This back half closes a baby toy's body and houses cells and speaker. Origin mid-axle, x along it, +y rearward, z up; mm.

- Front half: meets at y 0. Its 5.2 bosses end at (0, −2.2, 38.4) and (0, 0, 50); 2.6 screws from behind.
- Axle 3; hub faces x ±20.3; wheels 70 across.
- Head: at z 57, floor 2 thick, 12.2 square hole; 90 N pull.
- Bowl: seam z −15, 1 high lips in the flanks; eyes bear at y 19.5, M2.5 screws at x ±8.1, z −8.4.
- Three cells, 11.6 × 5.4, in a row along x at y 24.5, z 3; spring 3.4; two 0.3 contacts with 0.5 dimple and 2.6 tails. A pull ribbon, 10 × 0.1, runs under the cells and lifts them out.
- Door: 22.9 × 14.4, seat y 29.2, tongue 8 × 1.2 upward, round tab 7.6 wide below; M2 insert, 3 × 3, at the tab's centre, z −8.4.
- Speaker: 27 across, rim 2, face y 12.5, z 17.
- Leads must stay off the axle.
- 200,000 yearly.

ABS, injection moulded: one shot makes the skin, the cell box and the speaker's seat.

The trough's length is the row it holds: 3 × 5.4 + 3.4 + 0.5 + 2 × 0.3 = 20.7 mm. It is 12.1 mm wide, with slots in its floor for the contacts' tails. A pocket above the door takes the tongue. The insert goes in from inside against a shoulder, so the door screw pulls it onto plastic and not out of it. Its seat is 2.7 mm wide, so the knurl melts 0.15 mm into the plastic all round. In a seat of 3.0 mm, the insert's own size, the knurl would have nothing to melt into, and the insert could turn with the screw and leave the door loose over the cells. The seat's mouth flares to 3.3 mm to centre the insert.

The speaker drops into a 27.3 mm ring behind 19 holes of 1.6 mm. That ring runs on below as a gutter between leads and axle, and a fork on each flank holds the leads aside.

Screws sit in wells 5.3 mm wide. The neck's wells have sockets 1 mm deep that take the front bosses as dowels. The lower wells are webbed to the cell box, with gussets that the bowl's eyes bear on. A stepped lip aligns the seam. Half collars and half the neck's square and flange complete the front half's.

The part in build123d (millimetres):

```python
"""Rear shell."""

import math
from bisect import bisect
from functools import cache
from build123d import *

WALL, RIB = 1.6, 1.1
DRAFT = 1
LONG_DRAFT = 0.6
LIP_STEP, LIP_DEEP, LIP_PLAY = 0.75, 0.8, 0.1  # step joint of the shells
REVEAL = 0.25  # the seam line between two shells
LEAD_IN = 0.3  # chamfer on lips, spigots, pegs and seats
WHEEL_X = 20.3
BEARING_D, COLLAR_D, END_PLAY = 3.2, 6.4, 0.4  # greased plain bearings
COLLAR_X = WHEEL_X - END_PLAY  # the rear shell slides out between the wheels
BELLY_R, BELLY_A, FLANK, FLANK_EDGE = 33.5, 53, 19.3, 0.7  # a barrel: its radius, the half axis of its crown, its half width, its edge
NECK_TOP = 57
NECK = ((24, 37, 23.7), (27.5, 30.3, 20.5), (30, 23.6, 18.3), (32.7, 16.9, 16.1), (36.2, 13.5, 13.4), (40, 11.5, 11.5), (45, 10.1, 10.1), (51, 9.3, 9.3), (NECK_TOP + 1, 9.2, 9.2))  # z, half width, half depth
BELLY = tuple((z, BELLY_A * math.sqrt(1 - (z / BELLY_R) ** 2), math.sqrt(BELLY_R**2 - z**2)) for z in range(-24, 21, 4))
BODY = tuple((z, a, b, b) for z, a, b in BELLY + NECK)
SEAM_Z, SEAM_R = -15, 23  # the bowl's seam, and its dip round the keys
SPIGOT, SPIGOT_R, FLANGE_D, FLANGE_T, HEAD_FLOOR, NECK_PLAY = 12, 3, 17.6, 2.2, 2, 0.1  # square neck spigot in the head
BOWL_LIP = 1  # the bowl's lips stop in a rebate in each flank
SHELL_HOLE = 2.9
BOSS_D = 5.2
WELL_D, WELL_WALL, WELL_FLOOR = 5.3, 1, 1.5
SPIGOT_DEEP, SPIGOT_PLAY, WEB_W = 1, 0.1, 4.4  # a boss enters its well or pad as a dowel; webs join bosses and wells to the next wall
NECK_SCREWS = ((0, -2.2, 38.4), (0, 0, 50))  # x, y where boss and well meet, z
WEIGHT_FRONT = -19.3
WEIGHT_BACK = 16.9
END_GAP = 0.2
POCKET_FRONT = WEIGHT_FRONT - END_GAP
POCKET_BACK = WEIGHT_BACK + END_GAP
EYE_T = 2.4
REAR_EYE_X = 8.1
PAD_Z = 4
BOARD_FRONT = 19.5
BOARD_SCREW_Y = 12.4
CELL_D, CELL_H, CELLS = 11.6, 5.4, 3  # IEC LR44
CONTACT_T = 0.3
DIMPLE_H = 0.5
TAIL_W = 2.6
SLOT_PLAY = 0.2
SPRING_L = 3.4
BOX_L, BOX_W, BOX_WALL = CELLS * CELL_H + SPRING_L + DIMPLE_H + 2 * CONTACT_T, 12.1, 1.2
CELL_X, CELL_Y, CELL_Z = (SPRING_L - DIMPLE_H) / 2, 24.5, 3  # middle of the stack
BOX_FLOOR = CELL_Y - CELL_D / 2
RIBBON_W = 10
RIBBON_T = 0.1
DOOR_L = 22.9
DOOR_W = 14.4
DOOR_CORNER = 1.5
DOOR_TAB_D = 7.6
DOOR_SEAT = 29.2
DOOR_PLAY = 0.15
DOOR_TOP = CELL_Z + DOOR_W / 2
DOOR_SCREW_Z = -8.4
DOOR_THREAD_L = 2.4
TONGUE_W, TONGUE_L, TONGUE_T = 8, 2.2, 1.2
INSERT_D, INSERT_L, INSERT_SEAT = 3, 3, DOOR_SEAT - DOOR_THREAD_L  # the screw leaves the insert before its thread reaches the door
INSERT_HOLE = 2.7  # narrower than the insert, so that its knurl melts in and can't turn
SPEAKER_D = 27
SPEAKER_RIM = 2
SPEAKER_Y = 12.5
SPEAKER_Z = 17
SPEAKER_PLAY = 0.15
SPEAKER_LEDGE = 0.7
GRILLE_Z, GRILLE_HOLE, GRILLE_STEP = 21, 1.6, 3.1
FORK_X, FORK_Y, FORK_PRONG, FORK_DEEP = 14.5, 7, 1.3, 4  # forks on the flanks that keep the leads off the axle
GUARD_R, GUARD_T, GUARD_W, GUARD_Y = 13.95, 1, 18, -3  # the speaker's ring runs on as a gutter between the leads and the axle
FRONT, REAR = -1, 1
FAR = 60  # beyond every wall


@cache
def contour(rows, column, inset):
    """Points (size, z) close together on the curve through one column of the rows, moved inward by inset."""
    curve = Edge.make_spline([(row[column], row[0]) for row in rows])
    spots = [(curve @ (k / 300), curve % (k / 300)) for k in range(301)]
    return [(p.X - inset * t.Y, p.Y + inset * t.X) for p, t in spots]


def size_at(points, z):
    k = min(max(bisect([p[1] for p in points], z), 1), len(points) - 1)
    (a, za), (b, zb) = points[k - 1], points[k]
    return a + (b - a) * (z - za) / (zb - za)


@cache
def levels(rows, inset, count=30):
    """The rows at even steps along the seam, moved inward by inset."""
    curves = [contour(rows, column, inset) for column in (1, 2, 3)]
    low, high = max(rows[0][0] + inset, *(c[0][1] for c in curves)), min(rows[-1][0] - inset, *(c[-1][1] for c in curves))
    heights = [z for _, z in curves[0] if low < z < high]
    heights = [low, *(heights[round(k * (len(heights) - 1) / count)] for k in range(1, count)), high]
    return [(z, *(size_at(c, z) for c in curves)) for z in heights]


def half_oval(z, half, depth, side, y):
    turns = [k * math.pi / 12 for k in range(13)]
    reach = side * depth - y
    points = [(half * math.cos(t), y + reach * math.sin(t), z) for t in turns]
    return Edge.make_spline(points, [(0, reach, 0), (0, -reach, 0)], parameters=turns, scale=False)


@cache
def skin(rows, inset, side, y=0.0):
    """The front or rear half of a sculpted solid, from the plane at y."""
    sections = []
    for z, half, front, rear in levels(rows, inset):
        arc = half_oval(z, half, front if side == FRONT else rear, side, y)
        sections.append(Wire([arc, Edge.make_line(arc @ 1, arc @ 0)]))
    return Solid.make_loft(sections)


def across(y):
    """The sketch plane at y: x to the right, z up, its normal toward the front."""
    return Plane.XZ.offset(-y)


def seam_outline(rows, inset):
    """The skin's outline in the seam."""
    right = [(half, z) for z, half, _, _ in levels(rows, inset)]
    left = [(-half, z) for half, z in right]
    with BuildSketch() as outline:
        with BuildLine():
            Spline(right)
            Line(right[-1], left[-1])
            Spline(left)
            Line(left[0], right[0])
        make_face()
    return outline.sketch


@cache
def flanks(half):
    """A slab of that half width, drafted both ways from the seam."""
    lean = FAR * math.tan(math.radians(LONG_DRAFT))
    with BuildPart() as slab:
        with BuildSketch():
            Polygon((half, 0), (half - lean, FAR), (lean - half, FAR), (-half, 0), (lean - half, -FAR), (half - lean, -FAR), align=None)
        extrude(amount=2 * FAR, both=True)
    return slab.part


@cache
def gable(z, fall):
    """All that lies under a roof with its ridge in the seam at z; fall is its draft, and negative where it rises."""
    eaves = z - FAR * math.tan(math.radians(fall))
    with BuildPart() as under:
        with BuildSketch(Plane.YZ):
            Polygon((0, z), (-FAR, eaves), (-FAR, -FAR), (FAR, -FAR), (FAR, eaves), align=None)
        extrude(amount=FAR, both=True)
    return under.part


@cache
def body_half(inset, side, y=0.0):
    with BuildPart() as half:
        add(skin(BODY, inset, side, y))
        add(flanks(FLANK - inset), mode=Mode.INTERSECT)
        add(gable(NECK_TOP - inset, DRAFT), mode=Mode.INTERSECT)
        if not inset:
            fillet([edge for edge in half.edges().filter_by(GeomType.BSPLINE) if abs(edge.center().X) > FLANK - 1 and edge.length > BELLY_R], FLANK_EDGE)
    return half.part


def peg(x, z, tip, root, d, draft=DRAFT):
    """A drafted round along y, d across at its tip."""
    long = abs(root - tip)
    return Solid.make_cone(d / 2, d / 2 + long * math.tan(math.radians(draft)), long, Plane((x, tip, z), z_dir=(0, root - tip, 0)))


def past_seam():
    """Where the wells of a rear shell reach into the front one."""
    return Solid.make_box(2 * FAR, FAR + 1, 2 * FAR, Plane((-FAR, -FAR, -FAR)))


def well(x, y, z, socket=SPIGOT_DEEP):
    """Tube and bore of a screw that is driven from behind; the tube's socket takes the tip of the boss."""
    tube = peg(x, z, y - socket, FAR, WELL_D + 2 * WELL_WALL - 0.1, LONG_DRAFT)
    bore = peg(x, z, y + WELL_FLOOR, FAR, WELL_D, LONG_DRAFT) + peg(x, z, y - 1, y + 2, SHELL_HOLE)
    return tube, bore + peg(x, z, y, y - 2 * socket, BOSS_D + 2 * SPIGOT_PLAY) if socket else bore


def lip(outline):
    """A rear shell's lip, with a lead-in along its outer edge."""
    with BuildPart() as ridge:
        with BuildSketch(across(-LIP_DEEP)):
            add(outline)
        extrude(amount=-LIP_DEEP - REVEAL)
        chamfer(ridge.edges().group_by(Axis.Y)[0], LEAD_IN)
    return ridge.part


EYE_Z = PAD_Z - BOARD_SCREW_Y
FRONT_EYE_Y, REAR_EYE_Y = POCKET_FRONT - EYE_T, POCKET_BACK + EYE_T  # their outer faces, which bear on the shells
REAR_SCREWS = tuple((way * REAR_EYE_X, REAR_EYE_Y, EYE_Z) for way in (1, -1))
FLANGE_Z = NECK_TOP + HEAD_FLOOR + 2 * NECK_PLAY


def body_lip(inset):
    """The outline of the step joint, which stops short of the bearings and the bowl."""
    foot = SEAM_Z + BOWL_LIP + 1 + inset - LIP_STEP
    with BuildSketch() as outline:
        add(seam_outline(BODY, inset))
        with Locations((0, foot)):
            Rectangle(2 * (FLANK - inset), NECK_TOP - WALL - 1 - foot - (inset - LIP_STEP), align=(Align.CENTER, Align.MIN), mode=Mode.INTERSECT)
        Rectangle(FAR, COLLAR_D + 2 * inset, mode=Mode.SUBTRACT)
    return outline.sketch


@cache
def body_fittings(side):
    """Neck spigot, flange and bearing collars: half of each is on either shell."""
    with BuildPart() as fittings:
        with BuildSketch(Plane.XZ):  # chamfered underneath, where the head's floor comes in
            Polygon((0, FLANGE_Z - 1), (FLANGE_D / 2 - 1 - 2 * LEAD_IN, FLANGE_Z - 1), (FLANGE_D / 2, FLANGE_Z + 2 * LEAD_IN), (FLANGE_D / 2, 2 * FAR), (0, 2 * FAR), align=None)
        revolve(axis=Axis.Z)
        add(gable(FLANGE_Z + FLANGE_T, DRAFT), mode=Mode.INTERSECT)
        add(gable(FLANGE_Z, -DRAFT), mode=Mode.SUBTRACT)
        with BuildSketch(Plane.XY.offset(NECK_TOP - 1)):
            RectangleRounded(SPIGOT, SPIGOT, SPIGOT_R)
        extrude(amount=FLANGE_Z - NECK_TOP + 1.5)
        with BuildSketch(Plane.YZ.offset(FLANK - 1), Plane.YZ.offset(-COLLAR_X)):
            Circle(COLLAR_D / 2)
        extrude(amount=COLLAR_X - FLANK + 1)
        split(bisect_by=Plane.XZ, keep=Keep.TOP if side == FRONT else Keep.BOTTOM)
    return fittings.part


def body_room(side, y):
    """The hollow of a body shell, with the neck's bore."""
    with BuildPart() as room:
        with BuildSketch(Plane.XY.offset(NECK_TOP - 2 * WALL)):
            Circle(SPIGOT / 2 - WALL)
        extrude(amount=10)
        add(gable(FLANGE_Z + FLANGE_T - WALL, DRAFT), mode=Mode.INTERSECT)
        add(body_half(WALL, side, y))
    return room.part


def under_seam(play=0.0):
    """All that lies under the bowl's seam, which dips round the keys in front."""
    return gable(SEAM_Z - play, LONG_DRAFT) - peg(0, PAD_Z, -BOARD_FRONT, -FAR - 1, 2 * (SEAM_R + play))


def bowl_rebates():
    """The steps in the flanks' lower edges that take the bowl's lips."""
    with BuildPart() as rebates:
        with Locations((0, FRONT_EYE_Y - LEAD_IN, SEAM_Z)):
            Box(FAR, REAR_EYE_Y - FRONT_EYE_Y + 2 * LEAD_IN, 4 * BOWL_LIP, align=(Align.CENTER, Align.MIN, Align.CENTER))
        add(gable(SEAM_Z + BOWL_LIP, LONG_DRAFT), mode=Mode.INTERSECT)
        add(flanks(FLANK - LIP_STEP), mode=Mode.INTERSECT)
        add(flanks(FLANK - WALL - 1), mode=Mode.SUBTRACT)
    return rebates.part


def door_outline(grow):
    with BuildSketch() as outline:
        with Locations((0, CELL_Z)):
            RectangleRounded(DOOR_L + 2 * grow, DOOR_W + 2 * grow, DOOR_CORNER + grow)
        with Locations((0, DOOR_SCREW_Z)):
            Circle(DOOR_TAB_D / 2 + grow)
            Rectangle(DOOR_TAB_D + 2 * grow, CELL_Z - DOOR_SCREW_Z, align=(Align.CENTER, Align.MIN))
    return outline.sketch


def grille():
    """Centres of the speaker holes: one, six and twelve."""
    return [(ring * GRILLE_STEP * math.cos(k * math.pi / (3 * ring)), GRILLE_Z + ring * GRILLE_STEP * math.sin(k * math.pi / (3 * ring))) for ring in (1, 2) for k in range(6 * ring)] + [(0, GRILLE_Z)]


wells = [*(well(*at) for at in NECK_SCREWS), *(well(*at, socket=0) for at in REAR_SCREWS)]
with BuildPart() as gutter:
    with BuildSketch(across(GUARD_Y)):
        with Locations((0, SPEAKER_Z)):
            Rectangle(GUARD_W, 2 * GUARD_R, align=(Align.CENTER, Align.MAX))
    extrude(amount=GUARD_Y - BOX_FLOOR + BOX_WALL / 2, taper=-LONG_DRAFT)
    add(peg(0, SPEAKER_Z, GUARD_Y - 1, FAR, 2 * (GUARD_R + GUARD_T), LONG_DRAFT), mode=Mode.INTERSECT)
    add(peg(0, SPEAKER_Z, GUARD_Y - 1, FAR, 2 * GUARD_R, -LONG_DRAFT), mode=Mode.SUBTRACT)
with BuildPart() as inside:
    add(peg(0, SPEAKER_Z, SPEAKER_Y - SPEAKER_RIM, FAR, SPEAKER_D + 2 * (SPEAKER_PLAY + 1)))
    add(peg(0, SPEAKER_Z, SPEAKER_Y, 0, SPEAKER_D + 2 * SPEAKER_PLAY), mode=Mode.SUBTRACT)
    add(peg(0, SPEAKER_Z, 0, FAR, SPEAKER_D - 2 * SPEAKER_LEDGE + 0.2, draft=-DRAFT), mode=Mode.SUBTRACT)
    add(peg(0, SPEAKER_Z, SPEAKER_Y - SPEAKER_RIM + 2 * LEAD_IN, SPEAKER_Y - SPEAKER_RIM - 1, SPEAKER_D + 2 * SPEAKER_PLAY - LEAD_IN, 45), mode=Mode.SUBTRACT)
    add(gutter.part)
    with BuildSketch(across(BOX_FLOOR - BOX_WALL)):  # cell box
        with Locations((0, CELL_Z)):
            RectangleRounded(BOX_L + 2 * BOX_WALL, BOX_W + 2 * BOX_WALL, DOOR_CORNER)
    extrude(amount=-20, taper=-DRAFT)
    with BuildSketch(across(DOOR_SEAT - BOX_WALL)):  # frame of the door
        add(door_outline(BOX_WALL))
    extrude(amount=-10)
    with BuildSketch(across(DOOR_SEAT)):  # pad over the door's tongue
        with Locations((0, DOOR_TOP + TONGUE_L / 2)):
            Rectangle(TONGUE_W + 3, TONGUE_L + 2)
    extrude(amount=-10)
    add(peg(0, DOOR_SCREW_Z, INSERT_SEAT - INSERT_L, FAR, 2 * INSERT_D))
    for way in (1, -1):  # lead forks: a rib from the speaker's ring to the flank, and a prong on it
        for y, wide, deep in ((FORK_Y, FLANK - 1 - FORK_X, 25), (FORK_Y - FORK_DEEP, FORK_PRONG, FORK_DEEP + 0.5)):
            with BuildSketch(across(y)):
                with Locations((way * (FORK_X + wide / 2), SPEAKER_Z)):
                    Rectangle(wide, RIB)
            extrude(amount=-deep, taper=-LONG_DRAFT)
    with BuildSketch(across(REAR_EYE_Y)):  # webs from the lower wells to the cell box, and gussets that the bowl's rear eyes bear on
        with Locations(*((x, z) for x, _, z in REAR_SCREWS)):
            Rectangle(WEB_W, CELL_Z - BOX_W / 2 - EYE_Z, align=(Align.CENTER, Align.MIN))
            Rectangle(RIB, EYE_Z - SEAM_Z + 1, align=(Align.CENTER, Align.MAX))
    extrude(amount=-12, taper=-DRAFT)
    add([tube for tube, _ in wells])
with BuildPart() as shell:
    add(body_half(0, REAR, REVEAL))
    add(body_fittings(REAR))
    add(lip(body_lip(LIP_STEP + LIP_PLAY)))
    add(body_room(REAR, -WALL) - inside.part, mode=Mode.SUBTRACT)
    add(inside.part & past_seam() & flanks(FLANK - WALL / 2))
    add(under_seam(), mode=Mode.SUBTRACT)
    add(bowl_rebates(), mode=Mode.SUBTRACT)
    Cylinder(BEARING_D / 2, FAR, rotation=(0, 90, 0), mode=Mode.SUBTRACT)
    add([bore for _, bore in wells], mode=Mode.SUBTRACT)
    with BuildSketch(across(BOX_FLOOR)):  # trough for three LR44 cells
        with Locations((0, CELL_Z)):
            RectangleRounded(BOX_L, BOX_W, 0.5)
    extrude(amount=-20, taper=-DRAFT, mode=Mode.SUBTRACT)
    with Locations((CELL_X, BOX_FLOOR, CELL_Z)):  # bed of the ribbon
        Box(RIBBON_W + 1, 2 * RIBBON_T, BOX_W, mode=Mode.SUBTRACT)
    with BuildSketch(across(DOOR_SEAT)):
        add(door_outline(DOOR_PLAY))
    extrude(amount=-10, taper=-DRAFT, mode=Mode.SUBTRACT)
    with Locations((0, DOOR_SEAT - 2 * TONGUE_T, DOOR_TOP + DOOR_PLAY)):  # way of the tongue: in front of the wall, then under it
        Box(TONGUE_W + 0.6, 4, 3, align=(Align.CENTER, Align.MIN, Align.MAX), mode=Mode.SUBTRACT)
    with Locations((0, DOOR_SEAT, DOOR_TOP + DOOR_PLAY)):
        Box(TONGUE_W + 0.6, 4, TONGUE_L + 0.3, align=(Align.CENTER, Align.MAX, Align.MIN), mode=Mode.SUBTRACT)
    with BuildSketch(across(INSERT_SEAT)):  # seat of the M2 heat-set insert, whose shoulder takes the screw's pull
        with Locations((0, DOOR_SCREW_Z)):
            Circle(INSERT_HOLE / 2)
    extrude(amount=INSERT_L, mode=Mode.SUBTRACT)
    add(peg(0, DOOR_SCREW_Z, INSERT_SEAT - INSERT_L + LEAD_IN, INSERT_SEAT - INSERT_L, INSERT_HOLE, 45), mode=Mode.SUBTRACT)
    add(peg(0, DOOR_SCREW_Z, INSERT_SEAT - 1, DOOR_SEAT + 1, 2.3), mode=Mode.SUBTRACT)
    with BuildSketch(across(BOX_FLOOR + 0.1)):  # slots of the contacts
        with Locations(*((way * (BOX_L - CONTACT_T - SLOT_PLAY) / 2, CELL_Z) for way in (1, -1))):
            Rectangle(CONTACT_T + SLOT_PLAY, TAIL_W + 2 * SLOT_PLAY)
    extrude(amount=2 * BOX_WALL, mode=Mode.SUBTRACT)
    with BuildSketch(across(SPEAKER_Y + 2)):
        with Locations(*grille()):
            Circle(GRILLE_HOLE / 2)
    extrude(amount=-20, mode=Mode.SUBTRACT)

result = shell.part
```
